- Holds a robot's drive wheel and gearbox, and slides up and down on two rods.
- Datum: axle at the gearbox's flange face; x along travel, y up, z outward. Sizes in mm.
- Gearbox: flange 122, pilot 90, ten M6 screws on 108.
- Wheel: 200 diameter, z = 24 to 70; it comes off outward, then down.
- Rods at x = ±140, z = 47. Each has a bearing with a 42 square flange against a face at y = 34, a 32 pilot 8 deep and four M5 on 43.
- Springs, 58 across, press down at y = 52.5 round each rod.
- A rubber stop, 40 across, hangs at x = 0, z = 47 with its underside at y = 126; it must be met after 10 of upward travel.
- Loads: 1,450 N up at the wheel, 870 N along x at the floor.
- 800 a year, dusty floor.

The gearbox sits inboard of the wheel, but the rods stand in the wheel's middle plane. The piece must therefore reach round the tyre. I make it a wall for the gearbox, an arch over the wheel and an ear on each side. Bolted plates would stack errors between two bores that must run parallel, so it is one A356 sand casting, milled afterwards.

The wall is 12 mm thick at the gearbox, spot-faced to 10 mm under the screws. The arch starts at 104 mm radius, 4 mm clear of the tyre. It is 11 mm thick at the wall and thins outward with 1.5° of draft, so the pattern pulls along the axle.

The given faces leave ears 18.5 mm thick. They are cast thicker and milled in 60 mm circles above and below, so springs and bearings sit square. The crown is milled flat at y = 116, which meets the stop after exactly 10 mm.

CAD program (CadQuery, mm):

```python
"""Wheel carrier."""

import math
import cadquery as cq

RIB_X = 140
WHEEL_D = 200
WHEEL_Y = 300
AXLE_Z = WHEEL_D / 2
CARRIER_Y, CARRIER_T, CARRIER_BACK, CARRIER_FRONT, CARRIER_OUT, CARRIER_END = 253, 10, -2, 12, 79, 174
GEARBOX_D = 122
GEARBOX_PILOT = 90
GEARBOX_PCD = 108
GEARBOX_COUNT = 10
ARCH_R, ARCH_T, CROWN_Z, CROWN_W, EAR_Z, EAR_T, CARRIER_STOCK, CARRIER_DRAFT, SPOT_FACE = 104, 11, 216, 44, 134, 18.5, 4, 1.5, 12
ROD_D = 20
SLIDER_D = 32
SLIDER_PCD = 43
SLIDER_PILOT = 8
SPRING_D = 58
SPRING_SEAT = SPRING_D + 2
CLEAR = {3: 3.4, 4: 4.5, 5: 5.5, 6: 6.6, 8: 9}
LEAD_IN = 0.5


def polar(r, angle):
    return r * math.cos(math.radians(angle)), r * math.sin(math.radians(angle))


def circle_of(d, count, start=0, about=(0, 0)):
    return [(about[0] + x, about[1] + y) for x, y in (polar(d / 2, start + k * 360 / count) for k in range(count))]


SLIDERS = [(-RIB_X, 0), (RIB_X, 0)]
SLIDER_HOLES = [point for slider in SLIDERS for point in circle_of(SLIDER_PCD, 4, 45, slider)]
GEARBOX_SCREWS = circle_of(GEARBOX_PCD, GEARBOX_COUNT)

EAR_LOW, EAR_HIGH, CROWN = EAR_Z - AXLE_Z, EAR_Z + EAR_T - AXLE_Z, CROWN_Z - AXLE_Z
SLIDER_SEATS = cq.Workplane("XZ", origin=(0, EAR_LOW, WHEEL_Y - CARRIER_Y))
SPRING_SEATS = cq.Workplane("XZ", origin=(0, EAR_HIGH, WHEEL_Y - CARRIER_Y))
GEARBOX_SEAT = cq.Workplane(cq.Plane(origin=(0, 0, 0), xDir=(1, 0, 0), normal=(0, 0, -1)))
WALL_FRONT = cq.Workplane("XY", origin=(0, 0, CARRIER_FRONT))
CARRIER_HALF = [(30, -60), (58, -38), (ARCH_R + 2, EAR_LOW - CARRIER_STOCK), (CARRIER_END, EAR_LOW - CARRIER_STOCK), (CARRIER_END, EAR_HIGH + 12), (CROWN_W, CROWN + CARRIER_STOCK)]


def carrier_casting():
    """A wall for the gearbox, an arch over the wheel and two ears for the rods."""
    bay_inner, bay_outer = CROWN_W / 2, CARRIER_END + 20
    bay = (
        cq.Sketch()
        .push([((bay_inner + bay_outer) / 2, EAR_HIGH + CARRIER_STOCK + CROWN / 2)])
        .rect(bay_outer - bay_inner, CROWN)
        .reset()
        .circle(ARCH_R + ARCH_T, mode="s")
        .reset()
        .vertices()
        .fillet(5)
        .reset()
    )
    room = (
        cq.Workplane("XY", origin=(0, 0, CARRIER_FRONT))
        .placeSketch(bay)
        .extrude(CARRIER_OUT, taper=-CARRIER_DRAFT)
        .faces("<Z")
        .edges()
        .fillet(3.5)
    )
    wheel_room = (
        cq.Workplane("XY", origin=(0, 0, CARRIER_FRONT))
        .circle(ARCH_R)
        .extrude(CARRIER_OUT, taper=-CARRIER_DRAFT)
        .faces("<Z")
        .edges()
        .fillet(3.5)
    )
    outline = (
        cq.Sketch()
        .polygon(CARRIER_HALF + [(-x, y) for x, y in CARRIER_HALF[::-1]] + CARRIER_HALF[:1])
        .vertices()
        .fillet(5)
        .reset()
    )
    return (
        cq.Workplane("XY", origin=(0, 0, CARRIER_BACK))
        .placeSketch(outline)
        .extrude(CARRIER_OUT - CARRIER_BACK, taper=CARRIER_DRAFT)
        .cut(wheel_room)
        .cut(room)
        .cut(room.mirror("YZ"))
    )


carrier = carrier_casting()

# gearbox seat, pilot and screws
carrier = (
    carrier.copyWorkplane(GEARBOX_SEAT)
    .pushPoints([(0, 0)])
    .circle(GEARBOX_D / 2 + 1)
    .cutBlind(-CARRIER_BACK)
    .pushPoints([(0, 0)])
    .cskHole(GEARBOX_PILOT, GEARBOX_PILOT + 2 * LEAD_IN, 90, CARRIER_FRONT)
    .copyWorkplane(WALL_FRONT)
    .pushPoints(GEARBOX_SCREWS)
    .cboreHole(CLEAR[6], SPOT_FACE, CARRIER_FRONT - CARRIER_T, CARRIER_FRONT)
)

# spring and slider seats on the ears
carrier = (
    carrier.copyWorkplane(SPRING_SEATS)
    .pushPoints(SLIDERS)
    .circle(SPRING_SEAT / 2)
    .cutBlind(-2 * CARRIER_STOCK)
    .copyWorkplane(SLIDER_SEATS)
    .pushPoints(SLIDERS)
    .circle(SPRING_SEAT / 2)
    .cutBlind(2 * CARRIER_STOCK)
    .pushPoints(SLIDERS)
    .hole(ROD_D + 2, EAR_T)
    .pushPoints(SLIDERS)
    .cskHole(SLIDER_D, SLIDER_D + 2 * LEAD_IN, 90, SLIDER_PILOT + 1)
    .pushPoints(SLIDER_HOLES)
    .hole(5, EAR_T)
)

# flat crown
carrier = carrier.cut(
    cq.Workplane("XY", origin=(0, CROWN + 5, CARRIER_BACK))
    .box(2 * CARRIER_END, 10, 2 * CARRIER_OUT, centered=(True, True, False))
)

result = carrier
```
